A steel lever, 10 mm thick, swings on a pin between two cheeks. It needs a bearing on each side that also keeps it in the middle of the gap.

- Lever bore: 22 mm, reamed through; one bearing is pressed in from each face.
- Pin: 16 mm, hardened, fixed in the cheeks.
- Cheeks: 32 mm apart, painted steel.
- Radial load: 2.5 kN, shared by the two bearings.
- Motion: 30 degrees, slow and only now and then, in dust and oil.
- The lever must swing freely, with less than 1 mm of side play in all.
- 80 a year.

Slow swinging under load on a hardened pin suits a plain bearing, and phosphor bronze stands dust and poor lubrication. I turn it from bar, with neck and bore cut in one chucking so that they run true to each other.

Each side of the lever has (32 − 10) / 2 = 11 mm of gap. A flange 10.6 mm thick fills it but for 0.4 mm, so the lever stays centred without separate spacers. The flange is 30 mm across, to bear on the lever's face around the 22 mm bore.

The neck measures 22.05 mm for a press fit and is 4.8 mm long, so two necks meet in the lever with 0.4 mm between them. Its end is chamfered 0.4 mm to start straight.

The bore runs the full 15.4 mm and is turned to 16.1 mm. Pressing in the neck, 0.05 mm oversize, closes the bore there by about 0.04 mm. A bore of 16.05 mm would keep only 0.01 mm on the 16 mm pin, too little to swing freely in dust. From 16.1 mm it keeps 0.06 mm, and the bushes need no reaming in the lever. The bore in the flange stays wider, so the two necks bear first. Even alone they carry only 2500 / (2 × 4.8 × 16) = 16.3 MPa, a low pressure for phosphor bronze that swings slowly.

The part in build123d (millimetres):

```python
"""Finger bush."""

from functools import cache
from build123d import *

CLAW_GAP = 32
CLAW_PIN = 16
FINGER_T, FINGER_BORE, FINGER_FLANGE, FINGER_PLAY = 10, 22, 30, 0.4


def outline(*corners):
    """A closed sketch through corners (x, y) or (x, y, radius)."""
    points = [c[:2] for c in corners]
    turn = sum(a[0] * b[1] - a[1] * b[0] for a, b in zip(points, points[1:] + points[:1]))
    with BuildSketch() as shape:
        Polygon(*(points if turn > 0 else points[::-1]), align=None)
        for x, y, *radius in corners:
            if radius:
                fillet(shape.vertices().sort_by_distance((x, y, 0))[0], radius[0])
    return shape.sketch


def turned(*corners):
    """A body of revolution about z through corners (radius, z)."""
    with BuildPart() as body:
        with BuildSketch(Plane.XZ):
            add(outline(*corners))
        revolve(axis=Axis.Z)
    return body.part


BUSH_FLANGE_T, BUSH_NECK_L, BUSH_NECK_D, BUSH_BORE = (CLAW_GAP - FINGER_T) / 2 - FINGER_PLAY, FINGER_T / 2 - 0.2, FINGER_BORE + 0.05, CLAW_PIN + 0.1  # pressing in closes the neck's bore by 0.04


@cache
def make_finger_bush():
    neck = BUSH_NECK_D / 2
    return turned((BUSH_BORE / 2, -BUSH_NECK_L), (neck - 0.4, -BUSH_NECK_L), (neck, 0.4 - BUSH_NECK_L), (neck, 0), (FINGER_FLANGE / 2, 0), (FINGER_FLANGE / 2, BUSH_FLANGE_T), (BUSH_BORE / 2, BUSH_FLANGE_T))


result = make_finger_bush()
```
